We need a lunch box lid that shows the food. Datum: table level at the box's centre, z up, in mm.

The tub's shoulder is 208.6 x 151.6 with 35.3 corners, at z 55.5. A tongue 1.5 thick, set 1.5 in from the shoulder's edge, rises from it to z 58.5. It presses 0.5 into a silicone ring that stays in the lid. The ring is 5.8 high; its solid back is 2 thick and 5.2 wide.

Two hinge hooks in front and two latch knuckles behind snap onto the lid at y ±81, z 57.5, x ±30.5. Each is 35 long, 4 in outer radius and bored 4.2. The lid should fit either way round.

A full box, 17 N, may hang from any one of the four. The shut box may be 70 high and 190 wide. It sees -20 to 80 °C and 1 m falls. Resin cost counts: we make 200,000 a year.

SAN is clear, rigid and cheap to mould. Copolyester would survive falls better but costs more, so cracking in a 1 m fall, above all in the cold, remains the risk to test.

Each hook or knuckle gets a 4 mm bar in a 36 mm bay. With the whole box on one bar, the stress is at most 17 x 36 / 4 / 6.28 = 24 MPa, about a third of SAN's strength. The bars' roots have a 0.5 mm radius. Both long sides are alike, so the lid can be turned round.

The ring's groove is 4.8 mm wide, 0.4 mm less than the ring's back, so it grips. Inside it, a channel 8 mm deep runs round the 2.2 mm panel; it stiffens the lid, and its wall backs the ring.

The brackets that carry the bars are hollow, with walls of 2 to 2.5 mm, to avoid sink marks. The bays are open above and below, so the injection tool's two halves can close round the bars.

The model, in FreeCAD:

```python
"""Lid."""

from math import radians, sin, tan
import FreeCAD as App
import Part
from FreeCAD import Vector

LENGTH, WIDTH, CORNER, HEIGHT = 210, 153, 36, 62
FLAT_INSET = 25  # the panel is flat from here inward
DRAFT = 1.5
EDGE_R = 0.8
GATE_D = 4  # the foot of a sprue
LID_WALL, SKIRT, SKIRT_Z = 2.2, 1.7, 56
CHANNEL_INSET, CHANNEL_W, PANEL_Z, PIP_D, PIP_H = 8.3, 3.5, 61, 6.5, 0.5
CHANNEL_Z, CHANNEL_WALL, CHANNEL_DRAFT = 54, 1.9, 2  # the channel's depth stiffens the lid, and its outer wall backs the gasket
GROOVE_W, GROOVE_Z = 4.8, 60  # gasket groove
BRACKET_SPAN, BRACKET_OUT, NOSE_R, BRACKET_WALL = 133, 9, 8.5, 2
BAY_X, BAY_L, CHEEK, CHEEK_R = 30.5, 36, 2.5, 4.4
PIVOT_OUT = 4.5
PIVOT_Z = 57.5
PIVOT_Y = WIDTH / 2 + PIVOT_OUT
BAR_D = 4
BAR_ROOT_R = 0.5
RIM = App.Placement(Vector(0, -WIDTH / 2, 0), App.Rotation(Vector(0, 1, 0), Vector(0, 0, 1), Vector(1, 0, 0)))
BAYS = [(-BAY_X, 0), (BAY_X, 0)]


def lean(height, angle=DRAFT):
    return height * tan(radians(angle))


def outline(*corners):
    """A closed wire through corners (x, y) or (x, y, radius)."""
    bends = []
    for before, corner, after in zip(corners[-1:] + corners[:-1], corners, corners[1:] + corners[:1]):
        point = Vector(corner[0], corner[1], 0)
        if len(corner) == 2:
            bends.append([point])
            continue
        radius = corner[2]
        u = (Vector(before[0], before[1], 0) - point).normalize()
        v = (Vector(after[0], after[1], 0) - point).normalize()
        half = u.getAngle(v) / 2
        reach = radius / tan(half)
        middle = point + (u + v).normalize() * (radius / sin(half) - radius)
        bends.append([point + u * reach, middle, point + v * reach])
    edges = []
    for last, bend in zip(bends[-1:] + bends[:-1], bends):
        edges.append(Part.LineSegment(last[-1], bend[0]).toShape())
        if len(bend) == 3:
            edges.append(Part.Arc(*bend).toShape())
    return Part.Wire(edges)


def rounded(length, width, radius, z):
    """A rectangle with round corners, centred on the Z axis."""
    x, y = length / 2, width / 2
    wire = outline((-x, -y, radius), (x, -y, radius), (x, y, radius), (-x, y, radius))
    return wire.translated(Vector(0, 0, z))


def trapezoid(across, along, width, start, end, angle):
    """A centred prism that has this width at z = start and narrows by the angle toward z = end."""
    a, b = width / 2, width / 2 - lean(abs(end - start), angle)
    corners = [(a, start), (b, end), (-b, end), (-a, start), (a, start)]
    points = [across * s + Vector(0, 0, z) - along * 0.5 for s, z in corners]
    return Part.Face(Part.makePolygon(points)).extrude(along)


def plan(inset=0, z=0):
    return rounded(LENGTH - 2 * inset, WIDTH - 2 * inset, CORNER - inset, z)


def brackets(skin, cheek, root):
    """The lid's six brackets from y = root outward; with a skin and cheeks, the hollows in them."""
    top = HEIGHT - skin
    spread = 2 * lean(top - SKIRT_Z, 1)
    length, width, radius = BRACKET_SPAN - 2 * skin, WIDTH + 2 * (BRACKET_OUT - skin), NOSE_R - skin
    rail = Part.makeLoft(
        [
            rounded(length, width, radius, SKIRT_Z),
            rounded(length - spread, width - spread, radius - spread / 2, top),
        ],
        True,
        True,
    )
    roof = max(rail.Faces, key=lambda face: face.CenterOfMass.z)
    rail = rail.makeFillet(BRACKET_OUT - PIVOT_OUT - skin, roof.Edges)
    bay = trapezoid(Vector(1, 0, 0), Vector(0, 2 * WIDTH, 0), BAY_L + 2 * cheek + spread, top, SKIRT_Z, 1)
    for x, y in BAYS:
        rail = rail.cut(bay.translated(Vector(x, y, 0)))
    return rail.cut(trapezoid(Vector(0, 1, 0), Vector(2 * LENGTH, 0, 0), 2 * root + spread, top, SKIRT_Z, 1))


def pivot_bar():
    """One bar of the lid, with its round roots and the round cheeks that hang below the brackets at its ends."""
    r, half, collar = BAR_D / 2, BAY_L / 2 + 0.1, BAR_D / 2 + BAR_ROOT_R + 0.1
    profile = outline((half + 1, 0), (half + 1, collar), (half, collar), (half, r, BAR_ROOT_R),
                      (-half, r, BAR_ROOT_R), (-half, collar), (-half - 1, collar), (-half - 1, 0))
    bar = Part.Face(profile).revolve(Vector(0, 0, 0), Vector(1, 0, 0), 360)
    below = Part.makeBox(
        BAY_L + 2 * CHEEK, 3 * CHEEK_R, CHEEK_R,
        Vector(-BAY_L / 2 - CHEEK, -1.5 * CHEEK_R, SKIRT_Z - PIVOT_Z - CHEEK_R),
    )
    for x in (-BAY_L / 2 - CHEEK, BAY_L / 2):
        disc = Part.makeCylinder(CHEEK_R, CHEEK, Vector(x, 0, 0), Vector(1, 0, 0))
        bar = bar.fuse(disc.common(below))
    return bar


def plug_inset(z):
    """The inset of the groove's inner wall at a height."""
    return SKIRT + GROOVE_W + lean(GROOVE_Z - z, CHANNEL_DRAFT)


bank, under, keel, slope = CHANNEL_INSET + CHANNEL_W, PANEL_Z - LID_WALL, CHANNEL_Z - CHANNEL_WALL, lean(HEIGHT - CHANNEL_Z, CHANNEL_DRAFT)

# Skirt, rim and the channel round the panel; between skirt and channel, the gasket's groove
profile = outline(
    (0, SKIRT_Z), (lean(HEIGHT - SKIRT_Z), HEIGHT, 1.2), (CHANNEL_INSET, HEIGHT, EDGE_R), (CHANNEL_INSET + slope, CHANNEL_Z, 1.2),
    (bank - slope, CHANNEL_Z, 1.2), (bank, PANEL_Z - 0.6, 0.4), (bank + 2, PANEL_Z, 6), (FLAT_INSET, PANEL_Z),
    (FLAT_INSET, under), (bank + CHANNEL_WALL, under, EDGE_R), (bank + CHANNEL_WALL - slope, keel, 3),
    (plug_inset(keel), keel, 1.8), (plug_inset(GROOVE_Z), GROOVE_Z, 0.4), (SKIRT, GROOVE_Z, 0.4), (SKIRT - 0.1, SKIRT_Z, 0.5),
)
profile.Placement = RIM
lid = plan().makePipeShell([profile], True, False)

# Panel, with the gate's pip at its middle
lid = lid.fuse(Part.Face(plan(FLAT_INSET, under)).extrude(Vector(0, 0, LID_WALL)))
pip = Part.makeCone(PIP_D / 2, GATE_D / 2, PIP_H, Vector(0, 0, PANEL_Z)).fuse(
    Part.makeCone(GATE_D / 2, GATE_D / 2 - 0.01, HEIGHT - PANEL_Z - PIP_H, Vector(0, 0, PANEL_Z + PIP_H))
)
lid = lid.fuse(pip).removeSplitter()

lid = lid.fuse(brackets(0, 0, WIDTH / 2 - SKIRT + 0.2))
lid = lid.cut(brackets(BRACKET_WALL, CHEEK, WIDTH / 2))

bar = pivot_bar()
for side in (-PIVOT_Y, PIVOT_Y):
    for x, y in BAYS:
        lid = lid.fuse(bar.translated(Vector(x, y + side, PIVOT_Z)))

result = lid.removeSplitter()
Part.show(result)
```
